- Holds a rubber lip in the gap between the two sides of a small greased bearing.
- It sits in a 31.1 mm bore of a hardened ring, against a shoulder at z = 0 that reaches in to 30.4 mm. The bore is 2.3 mm deep.
- The rubber is bonded to its inside and runs on a 28.5 mm land; it needs at least 0.9 mm of radius between the two.
- A fixed flange, 30 mm across, lies over the rubber at z = 1.85 and must touch neither piece.
- Load: 0.014 N m of drag from the lip, either way.
- Quantity: 5,000 a year.

A plain sleeve is enough: the shoulder sets its depth and the rubber does the sealing. It is turned from S235 tube in one chucking and phosphated, so that the rubber bonds.

The wall is 0.32 mm, which leaves the rubber 1.0 mm of radius. The height of 1.7 mm ends 0.15 mm below the flange.

The outside is 31.15 mm, a press of 0.05 mm. If the sleeve takes it all, that is 210,000 × 0.05 / 31.15 = 337 MPa, so the soft steel yields a little and grips at its yield stress: 235 × 0.32 / 15.4 = 4.9 MPa on the bore. Even a small part of that grip holds 0.014 N m. The lower outer edge tapers by 0.1 mm over 0.3 mm, to start the sleeve in the bore.

The part in CadQuery (millimetres):

```python
"""Seal case. Pressed into the outer ring, down to the shoulder"""

import cadquery as cq

LEAD = 0.3  # height of the taper that starts the sleeve in the bore
NICK = 0.1  # depth of that taper, on the radius
SEAL_SEAT_D = 31.1
SEAL_H, CASE_WALL = 1.7, 0.32  # the height ends 0.15 below the fixed flange
CASE_PRESS = 0.05  # on the diameter, steel in steel


def case_section():
    """From the top of its bore, down the inside and up the outside."""
    out = (SEAL_SEAT_D + CASE_PRESS) / 2
    return [(out - CASE_WALL, SEAL_H), (out - CASE_WALL, 0), (out - NICK, 0), (out, LEAD), (out, SEAL_H)]


case = cq.Workplane("XZ").polyline(case_section()).close().revolve(360, (0, 0), (0, 1))

result = case
```
